The operator of a dividing head pushes this lever down with a finger or thumb to free the index plunger, and holds it there while the work is turned. No more than 50 N may be needed.

It sits on a shaft 15.96 mm across that stands 18.2 mm out of a pad on the housing, 30 mm across. The shaft has a 4 mm cross hole 9.2 mm above the pad, 45° clockwise from the lever's line, seen from the front. The pin for it is 24 mm long.

At rest the lever points left, 11° above level, and it swings down 37°. The shaft needs 2.6 N m plus friction. The machine table lies 74.9 mm below the shaft's axis, and to the right the housing's wall begins about 22.5 mm from it.

Wet hands, coolant and chips are normal. Plan for 600 a year.

The hand force sets the length. The lever is 86 mm long, and pressed at 80 mm it needs 2,600 / 80 = 33 N plus friction, which leaves room below 50 N.

The upper side is flat and 18 mm wide, a comfortable face for a thumb, and the tip's corners are rounded 5 mm. The underside tapers, so the arm is 8.5 mm thick at 20 mm from the shaft's axis and 5 mm at the tip. There 50 N at 80 mm gives 50 × 60 / 215 = 14 MPa, so strength is no concern. An 8 mm radius joins the flat to the hub.

The hub is 24 mm across, as long as the pin, and leaves 4 mm of steel round the bore for the pin to grip. Its 18 mm height ends level with the shaft and clears the pad by 0.2 mm.

The outline is milled from C45. Chrome keeps it from rusting under wet hands and coolant.

CAD program (CadQuery, mm):

```python
"""Release lever.

The origin is on the shaft's axis, 0.2 mm in front of the pad, and z runs to the front.
x runs along the lever to its tip; the flat upper side faces -y.
"""

from math import acos, cos, degrees, radians, sin, sqrt
import cadquery as cq

SHAFT_D = 16
PIN_D = 4
PIN_ANGLE = -45
LEVER_L = 86
LEVER_W = 18
LEVER_HUB = 24
LEVER_TOP = 2.5
LEVER_TIP = 5
LEVER_ROUND = 5
LEVER_NECK = 8


def polar(radius, angle):
    return radius * cos(radians(angle)), radius * sin(radians(angle))


LEVER_CORNER = cq.Vector(LEVER_L, LEVER_TOP + LEVER_TIP)
LEVER_TANGENT = degrees(acos(LEVER_L / LEVER_CORNER.Length) + acos(LEVER_HUB / 2 / LEVER_CORNER.Length))

# where the flat side of the lever meets the hub
neck = (sqrt((LEVER_HUB / 2) ** 2 - LEVER_TOP**2), LEVER_TOP)

lever = (
    cq.Workplane("XY")
    .moveTo(*neck)
    .lineTo(LEVER_L, LEVER_TOP)
    .lineTo(LEVER_L, LEVER_TOP + LEVER_TIP)
    .lineTo(*polar(LEVER_HUB / 2, LEVER_TANGENT))
    .threePointArc((-LEVER_HUB / 2, 0), neck)
    .close()
    .extrude(LEVER_W)
    .edges(cq.selectors.NearestToPointSelector((*neck, LEVER_W / 2)))
    .fillet(LEVER_NECK)
    .faces(">X")
    .edges("|Y")
    .fillet(LEVER_ROUND)
)

bore = cq.Workplane("XY").circle(SHAFT_D / 2).extrude(LEVER_W)
pin_hole = (
    cq.Workplane(cq.Plane(origin=(0, 0, LEVER_W / 2), xDir=(0, 0, 1), normal=(*polar(1, PIN_ANGLE), 0)))
    .circle(PIN_D / 2)
    .extrude(LEVER_HUB, both=True)
)

result = lever.cut(bore).cut(pin_hole)
```
